- Parks two suction tools so that a robot's gripper can fetch them from straight above.
- Datum: the stand's centre; y runs along the row. Tools at (0, −160) and (0, −60).
- Each tool, about 0.35 kg, rests on its underside, 70 across. Below hangs a spigot Ø48 × 8 with a flat 19 from its centre, toward +x, and a suction cup in its middle. The heading must be kept, as an air port has to meet a finger.
- Fingers: 22 wide, 5 thick, one on each side of a tool in y. They close on faces 35 from its centre and open to 44. Their tips go 15 below the surface on which the tool rests.
- Four posts, 20 square, with M5 threads, at (±35, ±208).
- The robot places a tool within 0.4 mm.
- Yearly need: 60.

Everything here is a hole seen from above, so a flat plate cut by laser does it: 6061, 90 × 440 × 8, anodised. The thickness equals the spigot's length, which gives the tool its full depth of guidance.

Each seat is Ø49 with a flat at 19.5. That is 0.5 mm of play all round, a little more than the robot's error, and the flat keeps the port's heading.

The fingertips go right through the plate, 7 mm out below. Their windows are 30 wide and run from 33 to 52 from the tool's centre: 2 inside the gripped face, and 3 beyond an open finger's back at 49. Between the tools the two windows would overlap by 4, so I make them one. A web of 8.5 remains between seat and window for the tool to rest on.

Four Ø5.5 holes, drilled in a jig, fix it to the posts. A further opening of 56 × 150 lies in the free half.

CAD program (FreeCAD, mm):

```python
"""Tool stand."""

import FreeCAD as App
import Part
from FreeCAD import Vector

CLEARANCE = {2.5: 2.9, 3: 3.4, 4: 4.5, 5: 5.5, 6: 6.6, 8: 9}
JAW_AT = 36
JAW_THICK = 8
FINGER_THICK = 5
TOOLS_SIZE = (90, 440, 8)
TOOL_SEAT = 48
TOOL_FLATS = 70
TOOL_KEY, TOOL_PLAY = 19, 0.5  # a flat on the spigot keeps the port's heading in the stand
FINGER_WINDOW = (30, TOOL_FLATS / 2 - 2, JAW_AT + JAW_THICK + FINGER_THICK + 3)  # width, from and to: the fingertips pass through the stand
TOOLS_POSTS, TOOL_PLACES = [(x, y) for x in (-35, 35) for y in (-208, 208)], [(0, -160), (0, -60)]

width, length, thick = TOOLS_SIZE


def rounded(width, height, radius, centre=(0, 0)):
    x, y = centre
    box = Part.makeBox(width, height, thick, Vector(x - width / 2, y - height / 2, -thick))
    upright = [e for e in box.Edges if e.BoundBox.ZLength > thick / 2]
    return box.makeFillet(radius, upright)


def drilled(places, size, depth):
    return [Part.makeCylinder(CLEARANCE[size] / 2, depth, Vector(x, y, -depth)) for x, y in places]


def flatted(diameter, flat):
    """A round with one flat, which lies that far from its centre, toward +X."""
    disc = Part.makeCylinder(diameter / 2, thick, Vector(0, 0, -thick))
    return disc.cut(Part.makeBox(diameter, 2 * diameter, 3 * thick, Vector(flat, -diameter, -2 * thick)))


part = rounded(width, length, 3)
across, near, far = FINGER_WINDOW
(_, first), (_, second) = TOOL_PLACES
cuts = []
for x, y in TOOL_PLACES:
    cuts.append(flatted(TOOL_SEAT + 2 * TOOL_PLAY, TOOL_KEY + TOOL_PLAY).translated(Vector(x, y, 0)))
for start, end in ((first - far, first - near), (first + near, second - near), (second + near, second + far)):
    cuts.append(rounded(across, end - start, 2, (0, (start + end) / 2)))
cuts.append(rounded(56, 150, 8, (0, 100)))
cuts.extend(drilled(TOOLS_POSTS, 5, thick))
for tool in cuts:
    part = part.cut(tool)

result = part
Part.show(result)
```
